- Body of a slide-in battery pack for a toy drone; a welded lid 0.7 mm thick closes it, slit 1.4 deep in both side edges from y −54.5 to −41 for thumb pads on the tray. Datum: centre line, y toward the nose, underside z = 0 (mm).
- Cell: 25 × 40 × 7.5 pouch, front at y 1.5, needs 0.6 to swell in height. A foam pad, 2 thick and squeezed to 1.4, presses it forward.
- Protection board: 27 × 7.9 × 0.8, upright at the front, outer face y 4.55, pads at x ±5. Spring contacts 4 wide reach them.
- Bay: 36 wide, 10.1 high, open at y −31, front stops at y 5.5. Notches in its sides have catching faces just behind y −27.
- A rib at x 15.1 to 16.1 fills the bay from y −0.1 forward; the pack must clear it, and must be stopped by it when upturned.
- Released by finger and thumb behind the bay, without tools.
- 1 m falls; 200,000 a year.

The latches must flex for years, which suits polypropylene, and one moulding can hold both cell and latches.

The tray is 35.4 mm wide and 8.8 mm high. Each side has a latch arm outside the cell's closed room, so pinching never touches the pouch. The arm is 2.4 mm thick and rooted at the rear; its barb sits 27.5 mm along and stands 1.3 mm out, so it catches by 1 mm. With E = 1,700 MPa its stiffness is 3 × 1,700 × 9.9 / 27.5³ = 2.4 N/mm at the barb. A finger at the middle of a thumb pad, 5.5 mm behind the bay, needs about 4.8 N. A slot some 1.8 mm wide gives it room to move. The pads lie at y −40.8 to −32.2 to bring the finger there: in the brief's slits, at y −54.5 to −41, their middle would be only 6.75 mm from the root, and an arm would need about 29 N. The lid's designer is therefore asked to move the slits to y −41 to −32 and to cut them 2 mm deep. The pads' front ends move in by 0.8 mm as the barb lets go, and a slit 1.4 mm deep leaves them only 0.65 mm. The brief's lid doesn't close over these pads, so tray and lid must change together.

The right front corner is cut away by 3.2 × 6 mm for the rib. The nose is tapered at the sides and underneath to lead in. Ribs locate the cell, its foam and the board, and two windows in the front wall admit the contacts. The floor is 0.7 mm, which with the lid leaves the cell its 0.6 mm.

CAD program (CadQuery, mm):

```python
"""Battery tray. Stands on its underside. A latch arm lies outside each wall of the cell's room, and the thumb presses it in."""

import math

import cadquery as cq

WALL = 0.8  # polypropylene
FINE_DRAFT = 0.5  # ribs, bosses and bores
SLIP = 0.2
BOARD_T = 0.8
PACK_W = 35.4
PACK_REAR = -57.4
PACK_FRONT = 5.5
PACK_H = 9.5
PACK_WALL, PACK_FLOOR, LID_T = 0.9, 0.7, 0.7
TRAY_H = PACK_H - LID_T
SLIT = (-41, -32)  # in the lid's edges, for the thumb pads, just behind the bay
LATCH_ROOT = -54.5
LATCH_END = -23.7
LATCH_T = 2.4
LATCH_GAP = 2
BARB_Y, BARB_H, BARB_PROUD = -27, 2.6, 1.3
CELL_SIZE, CELL_FRONT = (25, 40, 7.5), 1.5  # LiPo 752540, with 0.6 to swell in
CELL_REAR, CELL_ROOM_X = CELL_FRONT - CELL_SIZE[1], CELL_SIZE[0] / 2 + SLIP
CELL_PAD, CELL_PAD_GAP = (18, 7, 2), 1.4  # the foam presses the cell against its front stop
GUARD_BOARD, POLE_X = (27, 7.9), 5
KEY_X, KEY_L = GUARD_BOARD[0] / 2 + 0.1 + PACK_WALL, 6  # one front corner is cut away this far back; an upturned pack butts the bay's rib 5.6 short of home
NOSE_TAPER, NOSE_CHAMFER = (1.2, 2.5), (0.4, 0.6)  # lead-ins at the sides and underneath: across, along
CONTACT_W = 4


def pair(x, y):
    return [(x, y), (-x, y)]


def pad(length, width, root, tip, at, draft=FINE_DRAFT):
    """Ribs, pads or pockets along z, length x width at their root and shrinking toward their tip."""
    return cq.Workplane("XY", origin=(0, 0, root)).pushPoints(at).rect(length, width).extrude(tip - root, taper=draft)


def draw_down(outline, top, bottom):
    """An outline drawn on z = 0, set at top and extruded down to bottom with draft."""
    shrink = (top - bottom) * math.tan(math.radians(FINE_DRAFT))
    lower = outline.offset2D(-shrink, "intersection")[0]
    solid = cq.Solid.makeLoft([outline.translate(cq.Vector(0, 0, top)), lower.translate(cq.Vector(0, 0, bottom))])
    return cq.Workplane(obj=solid)


def pack_outline(inset=0.0):
    """The pack in plan: tapered at its nose, with the right front corner cut away for the bay's rib."""
    half, (across, along), shoulder = PACK_W / 2, NOSE_TAPER, PACK_FRONT - KEY_L
    points = [(-half, PACK_REAR), (half, PACK_REAR), (half, shoulder - along), (half - across, shoulder), (KEY_X, shoulder), (KEY_X, PACK_FRONT),
              (across - half, PACK_FRONT), (-half, PACK_FRONT - along)]
    outline = cq.Wire.makePolygon([cq.Vector(x, y, 0) for x, y in points], close=True)
    if inset:
        return outline.offset2D(-inset, "intersection")[0]
    rear = [v for v in outline.Vertices() if abs(v.Y - PACK_REAR) < 0.01]
    return outline.fillet2D(1, rear)


def tray_room():
    """The closed room for cell and board, the slots outside it that free the latch arms, and the windows for the contacts.."""
    top, half, arm, slot_x, slot_end = TRAY_H, PACK_W / 2, LATCH_END - LATCH_ROOT, CELL_ROOM_X + WALL, LATCH_END + LATCH_GAP
    length = PACK_FRONT - PACK_REAR
    chamber = (
        cq.Sketch()
        .face(pack_outline(PACK_WALL))
        .push(pair(half, slot_end + PACK_WALL - length / 2))
        .rect(2 * (half - CELL_ROOM_X), length, mode="s")
        .reset()
        .faces()
        .val()
        .outerWire()
    )
    slot_w = half - LATCH_T - slot_x
    return (
        draw_down(chamber, top, PACK_FLOOR)
        .union(pad(slot_w, slot_end - LATCH_ROOT, top, 0, at=pair(slot_x + slot_w / 2, (LATCH_ROOT + slot_end) / 2)))
        .union(pad(LATCH_T + 3, LATCH_GAP, top, 0, at=pair(half - LATCH_T / 2, slot_end - LATCH_GAP / 2), draft=3))
        .union(pad(LATCH_T + 2, arm, top, top - 0.2, at=pair(half - LATCH_T / 2 + 0.5, LATCH_ROOT + arm / 2), draft=0))
        .union(pad(CONTACT_W + 1.6, 2.4, top, PACK_FLOOR + 0.4, at=pair(POLE_X, PACK_FRONT - 0.3), draft=3))
    )


top, half, floor, card = TRAY_H, PACK_W / 2, PACK_FLOOR / 2, PACK_FRONT - PACK_WALL - BOARD_T

# lead-in under the nose
lead_in = (
    cq.Workplane("YZ")
    .polyline([(PACK_FRONT - NOSE_CHAMFER[1], 0), (PACK_FRONT, 0), (PACK_FRONT, NOSE_CHAMFER[0])])
    .close()
    .extrude(half, both=True)
)
tray = draw_down(pack_outline(), top, 0).cut(lead_in).cut(tray_room())

tray = tray.union(pad(LID_T, SLIT[1] - SLIT[0] - 0.4, top - 0.5, PACK_H, at=pair(half - LID_T / 2 - 0.05, sum(SLIT) / 2), draft=0))  # thumb pads

# barbs
barb = (
    cq.Workplane("XY", origin=(0, 0, top - 0.2))
    .polyline([(half - 0.4, BARB_Y), (half + BARB_PROUD, BARB_Y), (half + BARB_PROUD, BARB_Y + 0.6), (half - 0.1, LATCH_END - 0.1), (half - 0.4, LATCH_END - 0.1)])
    .close()
    .extrude(-BARB_H)
)
tray = tray.union(barb).union(barb.mirror("YZ"))

# Stops at both ends of the cell, the front one between its tabs; ribs beside it, and round the protection board
rib = PACK_WALL + 0.1
tray = (
    tray.union(pad(CELL_PAD[0], rib, floor, top, at=[(0, CELL_FRONT + rib / 2), (0, CELL_REAR - CELL_PAD_GAP - rib / 2)]))
    .union(pad(rib, 4, floor, top, at=pair(CELL_ROOM_X + rib / 2 - 0.1, CELL_FRONT - 6)))
    .union(pad(1.4, rib, floor, top, at=pair(GUARD_BOARD[0] / 2 - 0.1, card - 0.1 - rib / 2)))
    .union(pad(rib, 2.2, floor, top, at=[(rib / 2 - KEY_X - 0.1, card + 0.1)]))
)

result = tray
```
